A nut block moves up and down in a torch lifter and must work small lever switches as it passes. It needs a cam on its front and one on its back. Datum: midpoint between the fixing threads, Y along the travel, X toward the switches.

- Fixing threads in the block's face: M3 at X ±5.
- Lever: free tip at X 7.2. The switch operates with the tip between X 8.2 and 9.8, and the lever may be pressed to X 10. The switch's body begins at X 12.4.
- Levers come from either direction, and must stay pressed for 5 mm after the switch trips.
- Levers run between 0.9 and 10.1 mm off the block's face. Behind the block, a plate stands 11.5 mm off that face.
- The switches' heights will be set to suit the cam.
- Spring load of a few newtons; dry, with fine dust.
- 400 a year.

The flat lies at X 10, which is 0.2 mm past the latest point at which a switch can operate, so every switch trips before its lever is on the flat. The ramps start at X 4, below the free lever, and rise 6 mm over 10 mm of travel. The lever is therefore lifted and never met end-on. They are the same above and below, because levers arrive from both sides.

The flat is 20 mm long, far more than the 5 mm of overrun asks for. In all the cam is 40 long and 20 wide.

A thickness of 10 mm reaches the levers at both faces of the block and leaves 1.5 mm to the plate behind. Acetal slides on the steel levers without grease, which would gather dust. The profile is laser cut from sheet, with corners rounded to 1 mm. Two countersunk holes keep the M3 heads flush, where a lever or the plate could otherwise catch them.

The model, in CadQuery:

```python
"""Limit cam."""

import cadquery as cq

SIDES = (-1, 1)
CLEARANCE = {3: 3.4, 4: 4.5, 5: 5.5, 6: 6.6, 8: 9, 10: 11}  # ISO 273, medium
SINK_RATIO = 2.24  # ISO 10642 head
CAM_W, CAM_T, CAM_FLAT, CAM_RAMP, CAM_RISE, CAM_SCREW = 20, 10, 20, 10, 6, 5  # the cams pass beside the switches


def symmetric(half):
    """The corners of an outline from those of its right half."""
    return [*half, *[(-u, v) for u, v in reversed(half)]]


def cam_outline():
    half = [(CAM_FLAT / 2, CAM_W / 2), (CAM_FLAT / 2 + CAM_RAMP, CAM_W / 2 - CAM_RISE), (CAM_FLAT / 2 + CAM_RAMP, -CAM_W / 2)]
    return [(x, y) for y, x in symmetric(half)]


cam = (
    cq.Workplane("XY")
    .polyline(cam_outline())
    .close()
    .extrude(CAM_T)
    .edges("|Z")
    .fillet(1)
    .faces(">Z")
    .workplane(origin=(0, 0, CAM_T))
    .pushPoints([(s * CAM_SCREW, 0) for s in SIDES])
    .cskHole(CLEARANCE[3], SINK_RATIO * 3, 90)
)

result = cam
```
